- Carries one lifting hook of a motorcycle stand and sets its distance from the frame.
- Runs in a fixed square sleeve, 55 mm long and 20.8 mm inside when painted.
- On its inboard end sits a 4 mm hook plate. At the widest setting the plate is 3 mm from the sleeve.
- Working travel is 50 mm inward. The user must see where it ends, with at least 45 mm still in the sleeve.
- An M6 stud presses on the rear face at the sleeve's middle.
- Load: 1,890 N down in the plate's middle, 15 mm behind the bar's axis, so the hook also tries to turn.
- Hand-moved, often with oily gloves; no paint to scrape off.
- Make 40,000 a year, for both sides.

The load both bends the bar and turns it, by 1,890 N x 15 mm = 28 Nm. A square section takes the turning on its flats, without a key. I use S355 tube, 20 mm square with a 2 mm wall, which leaves about 0.8 mm of play in the sleeve.

The length is 100 mm. With the hook 53 mm out of the sleeve, 47 mm stays in, and the stud still bears 19.5 mm from the end.

A 3 mm hole in the top comes fully clear of the sleeve at 50 mm of travel and marks the limit. It costs some strength where bending is high: 1,890 N x 53.5 mm = 101 Nm, about 180 MPa with the hole taken out and the bar leaning 18 degrees. That is well under the steel's 355 MPa.

The tube is sawn, drilled, deburred and welded to its hook. The pair is then zinc plated, a thin coat that slides well, and the open outer end drains the bath.

The model, in OpenSCAD:

```openscad
// Slider.

$fn = 96;

SLIDER_A = 20;
SLIDER_R = 2.5;
SLIDER_L = 100;
SLIDER_WALL = 2;  // to bear the whole rating with the hooks slid in
MARK_D = 3;  // a hole that comes out of the sleeve at the end of the hook's working travel
HOOK_TRAVEL = 50;
HOOK_GAP = 3;  // room for the weld between hook plate and sleeve
MARK_AT = HOOK_GAP + HOOK_TRAVEL - MARK_D / 2 - SLIDER_L / 2;  // outboard of the slider's middle

bore_a = SLIDER_A - 2 * SLIDER_WALL;
eps = 0.01;

// square bar along X with rounded long edges
module bar(l, a, r) {
    rotate([90, 0, 90])
        linear_extrude(height = l, center = true)
            offset(r = r)
                square(a - 2 * r, center = true);
}

module bore() {
    bar(SLIDER_L + 2 * eps, bore_a, SLIDER_R - SLIDER_WALL);
}

module mark() {
    translate([MARK_AT, 0, 0])
        cylinder(d = MARK_D, h = SLIDER_A);
}

module slider() {
    difference() {
        bar(SLIDER_L, SLIDER_A, SLIDER_R);
        bore();
        mark();
    }
}

slider();
```
